The die block holds three modular plugs while punches rise into them from below. Take the datum 15.8 mm under the drive pin's axis, in the mid-plane, x away from the tool's pivot, z to the front.

The block swings 6° on a 4 mm pin at (0, 15.8), between lever arms 8 mm apart and 11.6 mm wide. Plugs 11.68, 9.65 and 7.65 mm wide enter from the front at x = −14, 0 and 11, with at most 0.15 mm side play. Their bases bear at y = 2.8, 1.8 and 1.8. Latches need 6.3, 6.3 and 5.2 mm of width above that, and must stop at z = −10.8.

It slides 7.4 mm on a punch and, at z −10.5 to −8, a contact comb, both 5.42 mm wide at x = 0, and on a post 6 mm wide at x = −25.5. Punch and post are 4 mm thick; the post reaches y = 19 when shut. A jacket punch acts at x = −14, z 6.2 to 8. A jam puts 1,030 N in the largest nest. We need 50,000 a year.

Windows, notches and guides in one piece call for a casting, so this is investment-cast 42CrMo4. It is used at the foundry's 30 HRC, because a quench after sizing would move the windows.

The guide groove is milled first, and the windows and post slot are broached from it. The windows come out at 11.8, 9.8 and 7.8 mm, giving 0.12 to 0.15 mm of play. Both guides have 0.06 mm. They lie far apart because a load 14 mm off the pin tips the block; the post still reaches about 3 mm into its bridge when the tool is open.

The web between the arms is 7.6 mm thick and the body below is 12 mm. At the rear, ledges run to z = −12.3, which leaves 1.5 mm of metal behind the latch stops. In front, a boss to z = 8 backs the full thickness of the jacket punch, cut to stay 0.4 mm clear of the open arms. A rear pocket and a hole in the web take out metal.

CAD program (CadQuery, mm):

```python
"""Die block. With stock: the casting, before its windows and guides are cut and its hole is drilled."""

import cadquery as cq
from math import cos, radians, sin, tan

SWING = 12  # of the lever, from open to shut
PLAY = 0.2  # between faces that pass each other
PIN_Y = 15.8
PIN_D = 4
SHEET = 2
HALF = 6
INSIDE = HALF - SHEET
ARM_R = 5.8


class Nest:
    def __init__(self, x, width, anvil, height, over_contacts, notch_width, notch_depth, punch):
        self.x, self.width, self.anvil, self.height = x, width, anvil, height
        self.over_contacts, self.punch = over_contacts, punch
        self.notch_width, self.notch_depth = notch_width, notch_depth


NESTS = [Nest(-14, 11.8, 2.8, 8.1, 8.6, 6.3, 3.6, 6.6),
         Nest(0, 9.8, 1.8, 6.8, 7, 6.3, 3.3, 5.42),
         Nest(11, 7.8, 1.8, 6.8, 4.6, 5.2, 3.3, 3.8)]
CONTACT_ROOM = 1.1
LEAD_IN = 0.4
PUNCH_T, POST_X, POST_W, POST_TOP, BRIDGE_Y, RIB_Y, GUIDE_PLAY, FACE_PLAY = 4, -25.5, 6, 19, 8.5, -8.4, 0.06, 0.12
UNDERSIDE, BLOCK_LEFT, BLOCK_RIGHT, BLOCK_TOP, BLOCK_EDGE_R = -10, -22.2, 16.7, 21.3, 0.5
GROOVES = [(RIB_Y, -HALF), (UNDERSIDE, PUNCH_T / 2 + FACE_PLAY)]  # mouth and floor: between the ribs, and in the body
BLOCK_FOOT = [(BLOCK_LEFT, UNDERSIDE, 1.5), (BLOCK_RIGHT, UNDERSIDE, 4), (BLOCK_RIGHT, BLOCK_TOP, 7)]
BLOCK_WEB = [*BLOCK_FOOT, (-3, BLOCK_TOP, 6), (-31, POST_TOP, 1.5), (-31, BRIDGE_Y, 1), (BLOCK_LEFT, BRIDGE_Y, 0)]  # between the arms
BLOCK_FACE = [*BLOCK_FOOT, (3.5, BLOCK_TOP, 0), (6.6, 18.5, 4), (6.6, 9.4, 6), (-8.2, 8, 0.8), (-8.2, NESTS[0].anvil, 0), (BLOCK_LEFT, NESTS[0].anvil, 1)]
BLOCK_POCKET, POCKET_DEPTH = [(8.5, 7.5, 1.5), (14.5, 7.5, 1.5), (14.5, 19, 4.5), (8.5, 19, 1.5)], 9.5
WEB_HOLE = [(-20, 10, 2), (-5, 10.5, 2), (-5, 18.5, 2), (-20, 17.3, 2)]
BOSS_W, BOSS_TOP, BOSS_GAP = 9.6, 8, 0.4  # anvil over the 8P jacket punch; the arms stay clear of it when the tool is open
LEDGE = [(-9.5, RIB_Y, 0.5), (8, RIB_Y, 0.5), (8, NESTS[1].anvil, 0), (15.3, NESTS[1].anvil, 0), (15.3, 7, 1.5), (-9.5, 7, 0)]  # the ribs, and the anvil over the comb
LEDGE_Z, PLUG_NOSE = -12.3, -10.8  # the latch notches end there and set the plug's depth
PUNCH_TIP = -1.5


def outline(corners, z=0):
    """Closed polyline through (x, y, radius) corners"""
    points = [cq.Vector(x, y, 0) for x, y, _ in corners]
    sketch = cq.Workplane("XY", origin=(0, 0, z))
    last = None
    for i, (_, _, radius) in enumerate(corners):
        corner = points[i]
        back = (points[i - 1] - corner).normalized()
        ahead = (points[(i + 1) % len(points)] - corner).normalized()
        half = back.getAngle(ahead) / 2
        start = corner + back * (radius / tan(half))
        end = corner + ahead * (radius / tan(half))
        if last is None:
            sketch = sketch.moveTo(start.x, start.y)
        elif (start - last).Length > 1e-6:  # neighbouring arcs may meet
            sketch = sketch.lineTo(start.x, start.y)
        if radius:
            middle = corner + (back + ahead).normalized() * (radius / sin(half) - radius)
            sketch = sketch.threePointArc((middle.x, middle.y), (end.x, end.y))
        last = end
    return sketch.close()


def window(nest, stock=0):
    half, over, low = nest.width / 2 - stock, nest.over_contacts / 2 - stock, nest.anvil - nest.height + stock
    side = [(half, nest.anvil - stock), (half, low), (over, low), (over, low - CONTACT_ROOM)]
    return [(nest.x + u, y, 0) for u, y in side] + [(nest.x - u, y, 0) for u, y in side[::-1]]


def latch_notch(nest, stock=0):
    x0, x1, low, top = nest.x - nest.notch_width / 2, nest.x + nest.notch_width / 2, nest.anvil - stock, nest.anvil + nest.notch_depth
    return [(x0, low, 0), (x1, low, 0), (x1, top, 0.5), (x0, top, 0.5)]


def groove(x, width, mouth):
    """In the block's rear, for a punch or the comb, with a lead-in"""
    side = [(width / 2 + LEAD_IN, mouth), (width / 2, mouth + LEAD_IN), (width / 2, PUNCH_TIP)]
    return [(x + u, y, 0) for u, y in side] + [(x - u, y, 0) for u, y in side[::-1]]


def boss_edge(x):
    """It runs along the lower edge of the open lever's arm."""
    return PIN_Y - ARM_R / cos(radians(SWING / 2)) + x * tan(radians(SWING / 2)) - BOSS_GAP


stock = 0

x0, x1, anvil = NESTS[0].x - BOSS_W / 2, NESTS[0].x + BOSS_W / 2, NESTS[0].anvil
boss = [(x0, anvil, 0), (x1, anvil, 0), (x1, boss_edge(x1), 1.2), (x0, boss_edge(x0), 1.8)]
block = (
    outline(BLOCK_FACE).extrude(HALF, both=True)
    .faces(">Z").edges().fillet(BLOCK_EDGE_R)
    .union(outline(BLOCK_WEB).extrude(INSIDE - PLAY, both=True))
    .union(outline(boss, LEDGE_Z).extrude(BOSS_TOP - LEDGE_Z))
    .union(outline(LEDGE).extrude(LEDGE_Z))
    .cut(outline(BLOCK_POCKET, -HALF).extrude(POCKET_DEPTH))
    .cut(outline(WEB_HOLE).extrude(INSIDE, both=True))
)

for nest in NESTS:
    block = block.cut(outline(window(nest, stock)).extrude(-LEDGE_Z, both=True))
    block = block.cut(outline(latch_notch(nest, stock), PLUG_NOSE).extrude(BOSS_TOP - PLUG_NOSE))
    wide, depth = nest.width / 2 + LEAD_IN, LEAD_IN + stock
    lead_in = (
        cq.Workplane("XZ", origin=(nest.x, nest.anvil - stock, HALF))
        .polyline([(-wide, 0), (-wide + depth, -depth), (wide - depth, -depth), (wide, 0)])
        .close()
        .extrude(nest.height - 2 * stock)
    )
    block = block.cut(lead_in)

for nest, play in zip(NESTS, (2 * PLAY, GUIDE_PLAY - 2 * stock, 2 * PLAY)):
    for mouth, floor in GROOVES:
        block = block.cut(outline(groove(nest.x, nest.punch + play, mouth), floor).extrude(LEDGE_Z - floor))

block = block.cut(
    cq.Workplane("XZ", origin=(POST_X, BRIDGE_Y, 0))
    .rect(POST_W + GUIDE_PLAY - 2 * stock, PUNCH_T + FACE_PLAY - stock)
    .extrude(-BLOCK_TOP)
)
if not stock:
    block = block.cut(cq.Workplane("XY", origin=(0, PIN_Y, 0)).circle(PIN_D / 2).extrude(BLOCK_TOP, both=True))

result = block
```
